This pinion shaft drives a 70-tooth wheel, module 1.5, in a robot's wrist. Centre distance is 67.5 mm, and peak torque 36 N·m.

Datum is the wheel's front face; lengths run rearward, and the wheel is 22 mm wide. A sprung half-pinion of 20 teeth takes up the backlash. It turns on a 10 mm journal from -1 to 5.9 mm and must be kept on. Flat springs push it through a 3 mm pin in your part, at radius 9.7 mm and, seen from the front, 26 degrees clockwise from the middle of a tooth. They turn the half clockwise. Out of mesh the two sets of teeth overlap by 0.8 mm, yet the wheel must slide in from the front without tools.

A needle bearing for a 20 mm track lies at 24.3 to 40.3 mm, a ball bearing of 17 mm bore at 78 to 85 mm. The drive tube, of S355 steel and 22 mm outside, starts at 85 mm, with a 16 mm seat 33 mm long and a 5 mm cross pin at 105 mm. Another wheel turns at -6 mm. Grease lubricated; 300 a year.

Teeth, bearing track and drive end are one piece, so nothing between them can work loose. The needles run straight on the shaft, which needs a hard surface, as the teeth do. So it is 16MnCr5, turned, hobbed, case hardened and ground.

The 20 teeth reach from 6 to 23 mm and mesh over 16 mm, but the ramps leave only 14 mm of one flank. The tooth force is 36 / 0.015 = 2,400 N, and bending on that flank about 2,400 / (14 x 1.5 x 0.32) = 360 MPa. The 20 mm track behind is smaller than the tooth roots, so the hob runs out freely.

A ramp is milled on the front of each tooth. The wheel's teeth slide along it and wind up the sprung half as they enter. In front, a groove in the 10 mm journal takes a clip for that half. The nose ends at -5 mm, 1 mm from the next wheel.

The tail is 0.04 mm larger than the tube's seat and is pressed in; the cross pin secures it.

The model, in CadQuery:

```python
"""Bend pinion. The wheel's front face, the brief's datum, is at z = 127; z runs rearward."""

import math
import cadquery as cq


def along(reach, angle):
    return reach * math.cos(math.radians(angle)), reach * math.sin(math.radians(angle))


def half_tooth(r, pitch_r, thickness):
    """Half the angle of an involute tooth at radius r, in radians."""
    involute = lambda radius: math.tan(a := math.acos(min(1, pitch_r * math.cos(math.radians(20)) / radius))) - a
    return thickness / 2 / pitch_r + involute(pitch_r) - involute(r)


WHEEL_Z0, WHEEL_Z1 = 127, 149
MODULE, TEETH = 1.5, 20
TEETH_Z0, TEETH_Z1 = WHEEL_Z0 + 6, WHEEL_Z1 + 1
PITCH_R = MODULE * TEETH / 2
TIP_R = PITCH_R + MODULE
BACKLASH = 0.06 * MODULE
PLATE_Z1 = 212
NEEDLE_SHAFT_R = 10
JOURNAL_R = 8.5
BALL_W = 7
BALL_Z = PLATE_Z1 - BALL_W
SHAFT_BORE = 16
SHAFT_PIN_D = 5
TAIL_Z0, TAIL_Z1 = PLATE_Z1 - 0.5, PLATE_Z1 + 30
TAIL_R, SHAFT_PIN_Z = SHAFT_BORE / 2 + 0.02, PLATE_Z1 + 20  # the press fit on the pinion's tail carries 100 N m; the pin secures it
SPRING_R = 9.7
SPRING_PIN_D = 3
PIN_ANGLE = 26
RAMP_LINE, RAMP_R, RAMP_ANGLE = [(13.5, -1.65), (17, -0.6)], 1.3, 30


def flank(r, side):
    """A point on either side of the gap next to the tooth on +x."""
    half = math.degrees(half_tooth(r, PITCH_R, math.pi * MODULE / 2 - BACKLASH))
    return along(r, 180 / TEETH + side * (180 / TEETH - half))


def per_tooth(tool):
    return cq.Workplane("XY").polarArray(0, 0, 360, TEETH).eachpoint(lambda loc: tool.val().moved(loc))


# Turned shaft, with its end chamfers
front = WHEEL_Z0 - 1
shaft = (
    cq.Workplane("XZ")
    .polyline([
        (0, front - 4), (4.98 - 0.5, front - 4), (4.98, front - 4 + 0.5),
        (4.98, front - 1.1), (4, front - 1.1), (4, front - 0.05), (4.98, front - 0.05),
        (4.98, TEETH_Z0), (TIP_R, TEETH_Z0), (TIP_R, TEETH_Z1), (NEEDLE_SHAFT_R, TEETH_Z1),
        (NEEDLE_SHAFT_R, BALL_Z - 0.5), (NEEDLE_SHAFT_R - 0.5, BALL_Z),
        (JOURNAL_R, BALL_Z), (JOURNAL_R, TAIL_Z0 - 0.5), (TAIL_R, TAIL_Z0),
        (TAIL_R, TAIL_Z1 - 0.6), (TAIL_R - 0.6, TAIL_Z1), (0, TAIL_Z1),
    ])
    .close()
    .revolve(360, (0, 0, 0), (0, 1, 0))
)

# Drilled hole for the spring's pin
pin_r = SPRING_PIN_D / 2
spring_hole = (
    cq.Workplane("XZ", origin=(*along(SPRING_R, PIN_ANGLE), TEETH_Z0))
    .polyline([(0, 0), (pin_r, 0), (pin_r, 5), (0, 5 + pin_r * math.tan(math.radians(20)))])
    .close()
    .revolve(360, (0, 0, 0), (0, 1, 0))
)

# Cross hole through the tail
cross_hole = (
    cq.Workplane("XZ", origin=(0, 0, SHAFT_PIN_Z))
    .circle(SHAFT_PIN_D / 2)
    .extrude(TAIL_R + 1, both=True)
)

# Involute teeth, 20 degrees; a tooth stands on +x
root = PITCH_R - 1.25 * MODULE
foot = PITCH_R * math.cos(math.radians(20))
top = TIP_R + 0.2
middle = (foot + top - 0.2) / 2
gap = (
    cq.Workplane("XY", origin=(0, 0, TEETH_Z0))
    .moveTo(*flank(root, -1))
    .lineTo(*flank(foot, -1))
    .threePointArc(flank(middle, -1), flank(top, -1))
    .lineTo(*flank(top, 1))
    .threePointArc(flank(middle, 1), flank(foot, 1))
    .lineTo(*flank(root, 1))
    .close()
    .extrude(TEETH_Z1 - TEETH_Z0)
)

# Ramps in the front face of the teeth
(x0, y0), (x1, y1) = RAMP_LINE
ramp = (
    cq.Workplane("XY", origin=(0, 0, TEETH_Z0))
    .center((x0 + x1) / 2, (y0 + y1) / 2)
    .slot2D(math.dist(*RAMP_LINE) + 2 * RAMP_R, 2 * RAMP_R, math.degrees(math.atan2(y1 - y0, x1 - x0)))
    .extrude(2.2, taper=RAMP_ANGLE)
)

result = shaft.cut(spring_hole).cut(cross_hole).cut(per_tooth(gap)).cut(per_tooth(ramp))
```
